Gloved operators press this skin on the front of a lamp supply, with 5 N at most, and wipe it with dilute isopropanol. None may creep in at the keys. Origin: panel centre, from the front, mm.

- It lies in a 245x131 recess, corner radius 3.5, bonded to a flat spacer.
- Snap domes (1 N, 0.3 travel) have pips 0.8 above the spacer: (-64.5,-3), (-64.5,-23), (-28,-23), (-1,-23), (26,-23), (55,0), (92,0).
- Mode lamps shine through 1.6 holes, 4 right of and 4 above the domes at x -28, -1 and 26.
- Four digits, 12.7x19, stand at 15.24 pitch about (-3.5,0), behind a glossy 66x26 filter bonded to the skin.
- Status legends, 11x5, at y 21 over each digit, stay dark until lit.
- A rocker's 29x30 flange at (92,29.5) sits on the bare panel.
- Potentiometer bushes, 6.35 diameter: (-1,-58.5), (26,-58.5).
- Screw heads, 7.5 diameter: (±115.75,±50.75).

We need 200 a year.

One film without a break over keys and lamps leaves liquid no gap to enter there. I use clear matt PET, printed on its back so that wiping can't reach the ink, then hot-formed and routed.

- **Thickness:** 0.254 mm is the thinnest film our supplier forms, and a thin film adds least to the domes' 1 N. I estimate 2.5 to 4 N at a key, to be tested on a sample.
- **Keys:** each is 12.7 mm square and raised 0.8 mm, which brings the film just onto the dome's pip. The two arrow keys, 20 mm apart, keep 7.3 mm of flat film between them. The sides slope by 15° to leave the forming tool.
- **Lamps:** the ink stays open at the mode lamps, where the film rises another 0.3 mm, and translucent at the legends.
- **Digits:** matt film would blur them, so four 11.7 x 17.7 mm windows are cut out. The filter reaches at least 4 mm beyond the group and closes them from behind.
- **Outline:** 244.4 x 130.4 mm, 0.3 mm clear of the recess all round.

The part in CadQuery (millimetres):

```python
"""Overlay. Clear matt film, unbroken over keys and lamps. The black is ink on its back, left clear at the mode lamps and
translucent at the legends. It is cut away at the digits, which show sharp through the glossy filter bonded behind."""

import cadquery as cq

CLEAR = {3: 3.4, 4: 4.5, 5: 5.5, 6: 6.6}
SUNK_HEAD = 7.5


def corners(wide, high, at=(0, 0)):
    return [(at[0] + i * wide / 2, at[1] + j * high / 2) for i in (-1, 1) for j in (-1, 1)]


PANEL_SCREWS = corners(231.5, 101.5)
PLATE = (244.4, 130.4, 3.5)
OVERLAY_T = 0.254
KEY, KEY_R, KEY_RISE = 12.7, 2.5, 0.8
MODE_PITCH, MODE_X, MODE_Y, ARROW_X, ARROW_PITCH, SELECT_X, POWER_X = 27, -1, -23, -64.5, 20, 55, 92
MODE_KEYS = [(MODE_X + i * MODE_PITCH, MODE_Y) for i in (-1, 0, 1)]
KEYS = dict(zip(("UP", "DOWN", "CP", "CI1", "CI2", "DS", "START"),
                [(ARROW_X, MODE_Y + ARROW_PITCH), (ARROW_X, MODE_Y), *MODE_KEYS, (SELECT_X, 0), (POWER_X, 0)]))
LAMP_OFFSET, LAMP_WINDOW, WINDOW_RISE = 4, 1.6, 0.3
MODE_LAMPS = [(x + LAMP_OFFSET, y + LAMP_OFFSET) for x, y in MODE_KEYS]
DISPLAY_AT = (-3.5, 0)
DIGIT_PITCH = 15.24
DIGIT_WINDOW = (11.7, 17.7)
DIGITS = [(DISPLAY_AT[0] + (i - 1.5) * DIGIT_PITCH, DISPLAY_AT[1]) for i in range(4)]
POT_Y = -58.5
POTS = [(x, POT_Y) for x, _ in MODE_KEYS[1:]]
ROCKER_AT = (POWER_X, 29.5)
ROCKER_FRAME = (29, 30, 2)


def control_holes(rocker, play, thick):
    """The openings for rocker and potentiometers."""
    rocker_hole = (
        cq.Workplane("XY")
        .center(*ROCKER_AT)
        .rect(rocker[0] + play, rocker[1] + play)
        .extrude(thick)
        .edges("|Z")
        .fillet(1)
    )
    pot_holes = cq.Workplane("XY").pushPoints(POTS).circle(CLEAR[6] / 2).extrude(thick)
    return rocker_hole.union(pot_holes)


def keypad_layer(cut_outs, thick):
    wide, high, radius = PLATE
    return (
        cq.Workplane("XY")
        .rect(wide, high)
        .extrude(thick)
        .edges("|Z")
        .fillet(radius)
        .cut(control_holes(ROCKER_FRAME, 1, thick))  # the rocker grips the bare plate
        .cut(cut_outs)
        .cut(cq.Workplane("XY").pushPoints(PANEL_SCREWS).circle(SUNK_HEAD / 2 + 0.15).extrude(thick))
    )


def key_pillows(z):
    """The embossed keys and lamp windows: their inside at z = 0, their outside one film higher."""
    radius = KEY_R + z - OVERLAY_T
    straight = KEY - 2 * KEY_R
    keys = (
        cq.Workplane("XY", origin=(0, 0, z))
        .pushPoints(list(KEYS.values()))
        .rect(straight, straight)
        .offset2D(radius)
        .extrude(KEY_RISE, taper=15)
    )
    lamps = (
        cq.Workplane("XY", origin=(0, 0, z + KEY_RISE))
        .pushPoints(MODE_LAMPS)
        .circle(LAMP_WINDOW / 2 + z)
        .extrude(WINDOW_RISE, taper=15)
    )
    return keys.union(lamps)


def overlay_blank():
    windows = (
        cq.Workplane("XY")
        .pushPoints(DIGITS)
        .rect(*DIGIT_WINDOW)
        .extrude(OVERLAY_T)
        .edges("|Z")
        .fillet(0.8)  # routed, with round corners
    )
    return keypad_layer(windows, OVERLAY_T)


result = overlay_blank().union(key_pillows(OVERLAY_T)).cut(key_pillows(0))
```
